- Front housing of a drone's tilting three-camera head; 3,000 a year.
- Datum: tilt axis at mid-width; x left, y back, z up.
- Yoke: faces at x ±34.5, back wall at y 31.3. Tilt: 135° down, 30° up. It rolls 45° either way about the y axis.
- Yaw motor's cup, over the head: 25.6 across, middle at x 0, y 14; underside at z 35.8, rising forward to z 37.3 at y 5.
- Motor: 19 across, x 26.5 to 34.5, three M1.6 on an 11 circle; the cameras' leads come in through its hollow shaft.
- Bearing: 16 across, x -33.7 to -28.7.
- Yoke's stop pin: 2 across, at y 9.5, z 4.4, reaching in to x -32.7.
- Windows, 0.6 thick (x, z): 8 across at (-9, 11), 11 at (-9, -9), 13 at (13.2, 0).
- Camera carrier: face at y -11.9; M1.6 at (8, ±16), (-21.8, 5).
- Back cover: joint at y 15.5; M1.6 at (23, ±16.5), (-22.6, ±14.5).
- Cameras 49 g; rain, -20 to 50 °C.

Motor seat, bearing seat and camera faces must stay aligned, and ten small screws need threads or firm seats. Die-cast aluminium gives this with walls of about 1.3 to 1.8 mm. It is cast along the lenses, with a slide for each side hub.

The shell is 54 mm wide, 42.4 mm high and 34 mm deep. Its corners swing at a radius of about 27 mm, which clears the yoke's back wall by 4 mm. At full roll the edge at the back cover's joint passes the yaw motor's cup by about 1.6 mm. Hubs 22.7 mm across reach out to x ±34, half a millimetre from the yoke, and enclose the motor and the bearing.

The stop pin runs in a curved track cut into the bearing's hub. The track's two ends are the tilt stops.

Each window sits in a recess 0.8 mm deep, behind a flared ring that stands 1 mm proud and guards the glass. Corner posts take the back cover's screws, and three bosses carry the cameras. These holes are drilled and tapped in a jig. The bearing's seat has no draft and only 0.04 mm of play, so it is bored after casting; the seat of the motor's screws is faced through it in the same setting. The shell is then turned half round in the same clamping, and the motor's own seat is faced and its three holes are drilled. This keeps motor and bearing in line to about 0.1 mm, the play of the M1.6 screws in their 1.8 mm holes.

The model, in CadQuery:

```python
"""Head shell."""

import math
import cadquery as cq

SIDES = (1, -1)
AFT = (0, 1, 0)
FORE = (0, -1, 0)
LEFT = (1, 0, 0)
RIGHT = (-1, 0, 0)
WALL = 1.5
DRAFT = 1
SLIDE_DRAFT = 0.6
CAST_DRAFT = 2
PITCH_OF = {1.6: 0.35, 2: 0.4, 3: 0.5}
PITCH_RANGE = (-135, 30)
SMALL_MOTOR = (19, 8)
GIMBAL_PCD = 11
MOTOR_WEB = 1.4
PITCH_STOP = (10.5, 25, 2, 5)
YOKE_X, YOKE_T, HUB_D = 34.5, 3.2, 22.4
HEAD = (27, 21.2, -18.5, 15.5, 24.5)  # half width, half height, and the face, seam and back from the pitch axis, on which it balances
LENSES = {"wide": (-9, 11, 14, 8), "thermal": (-9, -9, 19, 11), "zoom": (13.2, 0, 20, 13)}  # x, z, ring, window
HEAD_SCREWS = [(23, 16.5), (23, -16.5), (-22.6, 14.5), (-22.6, -14.5)]
CARRIER_Y, CARRIER_SCREWS = -11.9, [(8, 16), (8, -16), (-21.8, 5)]
BEARING_688 = (8, 10.6, 16, 5)


def tan(degrees):
    return math.tan(math.radians(degrees))


def polar(r, degrees):
    return r * math.cos(math.radians(degrees)), r * math.sin(math.radians(degrees))


def circle_of(count, r, start=0):
    return [polar(r, start + 360 * k / count) for k in range(count)]


def oblong(x0, x1, y0, y1):
    return [(x0, y0), (x1, y0), (x1, y1), (x0, y1)]


def neighbours(points):
    return zip(points[-1:] + points[:-1], points, points[1:] + points[:1])


def inset(points, by):
    """The outline moved inward."""
    turn = math.copysign(1, sum(a[0] * b[1] - b[0] * a[1] for a, b, _ in neighbours(points)))
    moved = []
    for a, b, c in neighbours(points):
        u, v = (cq.Vector(p[1] - q[1], q[0] - p[0]).normalized() * turn for p, q in ((a, b), (b, c)))
        step = (u + v) * (by / (1 + u.dot(v)))
        moved.append((b[0] + step.x, b[1] + step.y))
    return moved


def edges_through(points, r=0):
    """The edges of a closed outline through points in space, with corners of radius r (one for all, or one each)."""
    radii = r if isinstance(r, list) else [r] * len(points)
    bends = []
    for (a, b, c), radius in zip(neighbours([cq.Vector(*p) for p in points]), radii):
        if not radius:
            bends.append((b,))
            continue
        u, v = (a - b).normalized(), (c - b).normalized()
        half = u.getAngle(v) / 2
        reach = radius / math.tan(half)
        middle = b + (u + v).normalized() * (radius / math.sin(half) - radius)
        bends.append((b + u * reach, middle, b + v * reach))
    edges = []
    for _, bend, following in neighbours(bends):
        if len(bend) == 3:
            edges.append(cq.Edge.makeThreePointArc(*bend))
        edges.append(cq.Edge.makeLine(bend[-1], following[0]))
    return edges


def level(points, y):
    return [(u, y, v) for u, v in points]


def facet(a, b):
    """The face between two edges: a plane between lines, a ruled face between arcs."""
    if a.geomType() == "LINE":
        corners = [a.startPoint(), a.endPoint(), b.endPoint(), b.startPoint()]
        return cq.Face.makeFromWires(cq.Wire.makePolygon(corners, close=True))
    return cq.Face.makeRuledSurface(a, b)


def lofted(outlines, r=0):
    """A ruled loft through outlines that have the same number of corners."""
    rings = [edges_through(points, r) for points in outlines]
    sides = [facet(a, b) for below, above in zip(rings, rings[1:]) for a, b in zip(below, above)]
    ends = [cq.Face.makeFromWires(cq.Wire.assembleEdges(ring)) for ring in (rings[0], rings[-1])]
    return cq.Solid.makeSolid(cq.Shell.makeShell([ends[0], *sides, ends[1]]))


def slab_y(points, y0, y1, draft, r=0):
    """The (x, z) outline at y0, extruded to y1; it narrows by the draft on the way."""
    return lofted([level(points, y0), level(inset(points, abs(y1 - y0) * tan(draft)), y1)], r)


def peg(at, way, d, length, draft=0):
    """A round peg or hole, d across at its start; it narrows by the draft, or widens by a negative one."""
    at, way = cq.Vector(*at), cq.Vector(*way)
    if draft:
        return cq.Solid.makeCone(d / 2, d / 2 - length * tan(draft), length, at, way)
    return cq.Solid.makeCylinder(d / 2, length, at, way)


def tapped_hole(d, depth):
    """A blind thread that runs toward -y from the origin, with its drilled run-out."""
    drill = round(d - PITCH_OF[d], 2)
    end = depth + 3 * PITCH_OF[d]
    return (
        cq.Workplane("XY")
        .polyline([(0, 0.3), (d / 2, 0.3), (d / 2, -depth), (drill / 2, -depth), (drill / 2, -end), (0, -end - 0.3 * drill)])
        .close()
        .revolve(360, (0, 0), (0, 1))
    )


GIMBAL_HOLES = circle_of(3, GIMBAL_PCD / 2, 90)  # the tilt motor's M1.6 threads
FINE_CLEAR = 1.8
LEAD_WAY = 4.4


def head_outline(by=0):
    x, z = HEAD[:2]
    return inset([(x, -z), (x, z), (6 - x, z), (-x, z - 4.8), (-x, 4.8 - z), (6 - x, -z)], by)


def head_rows(rows, wall=0):
    return lofted([level(head_outline(by), y) for y, by in rows], [5 - wall, 5 - wall, *[3 - wall] * 4])


def head_room(wall=WALL):
    return head_rows([(HEAD[2] + 1.2 * wall, wall + 2), (HEAD[2] + 7, wall + 0.55), (HEAD[3] + 1, wall - 0.2)], wall)


PITCH_SEAT, IDLER_SEAT = YOKE_X - SMALL_MOTOR[1], 0.8 - YOKE_X + BEARING_688[3]


def stop_track():
    """The track of the stop pin."""
    r, angle, d, length = PITCH_STOP
    pin_angle = math.degrees(math.asin(d / 2 / r))
    a0, a1 = angle + PITCH_RANGE[0] - pin_angle, angle + PITCH_RANGE[1] + pin_angle
    inner, outer = ([polar(radius, a) for a in (a0, (a0 + a1) / 2, a1)] for radius in (r - d / 2 - 0.25, HUB_D))
    return (
        cq.Workplane("YZ", origin=(-YOKE_X - 1, 0, 0))
        .moveTo(*outer[0])
        .threePointArc(outer[1], outer[2])
        .lineTo(*inner[2])
        .threePointArc(inner[1], inner[0])
        .close()
        .extrude(length + 0.3 - YOKE_T + 1)
    )


x, z, face, seam, _ = HEAD
shell = cq.Workplane(obj=head_rows([(face, 1.6), (face + 1, 0.65), (seam, 0)]))

# the zoom side's front edges are bevelled
for s in SIDES:
    shell = shell.cut(lofted([
        [(at, y, s * height) for y, height in ((face - 1, z - 2.6 + rise), (face + 7, z + 0.2 + rise), (face - 1, z + 3 + rise))]
        for at, rise in ((1, 2), (4, 0), (x + 1, 0))
    ]))

for s, way in zip(SIDES, (LEFT, RIGHT)):
    shell = shell.union(peg((s * (x - 1), 0, 0), way, HUB_D + 0.3, YOKE_X - x + 0.5, DRAFT))
for u, v, ring, _ in LENSES.values():
    shell = shell.union(peg((u, face + 0.5, v), FORE, ring, 1.5, 25))
shell = shell.cut(head_room())

# posts in the corners for the back's screws, bosses for the carrier, and the pad behind the pitch motor
posts = [
    slab_y(oblong(u - math.copysign(1.8, u), 1.5 * u, v - math.copysign(1.8, v), 1.5 * v), seam, face, -SLIDE_DRAFT, 1.8)
    for u, v in HEAD_SCREWS
]
posts += [
    slab_y(oblong(-1.9, 8, -1.9, 1.9), CARRIER_Y, face, -CAST_DRAFT, 1.8).moved(cq.Location((u, 0, v), (0, 1, 0), to_wall))
    for (u, v), to_wall in zip(CARRIER_SCREWS, (-90, 90, 180))
]
pad = slab_y(oblong(PITCH_SEAT - MOTOR_WEB - 0.3, x + 1, -8.2, 8.2), 8.5, face, -SLIDE_DRAFT)
within = head_rows([(face + 1, 2.8), (face + 7, 1.3), (seam, 0.6)])
for post in (*posts, pad):
    shell = shell.union(cq.Workplane(obj=post).intersect(within))

for u, v, ring, window in LENSES.values():
    shell = (
        shell.cut(peg((u, face - 1, v), AFT, ring - 3.2, 1.2, 35))
        .cut(peg((u, face, v), AFT, window + 0.1, 0.8))
        .cut(peg((u, face, v), AFT, window - 1.4, 1.2 * WALL))
    )

# The pitch motor's seat and lead hole on the left. On the right, the idler bearing's seat,
# through it the seat of the motor's screws, and the track of the stop pin.
shell = (
    shell.cut(peg((PITCH_SEAT, 0, 0), LEFT, SMALL_MOTOR[0] + 0.5, 9, -1.5))
    .cut(peg((PITCH_SEAT - MOTOR_WEB, 0, 0), LEFT, LEAD_WAY, 2))
    .cut(peg((IDLER_SEAT, 0, 0), RIGHT, BEARING_688[2] + 0.04, 9))
    .cut(peg((PITCH_SEAT - MOTOR_WEB, 0, 0), RIGHT, BEARING_688[2] - 1.4, 2 * YOKE_X))
    .cut(stop_track())
)

for u, v in GIMBAL_HOLES:
    shell = shell.cut(peg((PITCH_SEAT + 0.3, v, u), RIGHT, FINE_CLEAR, MOTOR_WEB + 0.8))
for u, v in HEAD_SCREWS:
    shell = shell.cut(tapped_hole(1.6, 3).translate((u, seam, v)))
for u, v in CARRIER_SCREWS:
    shell = shell.cut(tapped_hole(1.6, 3.6).translate((u, CARRIER_Y, v)))

result = shell
```
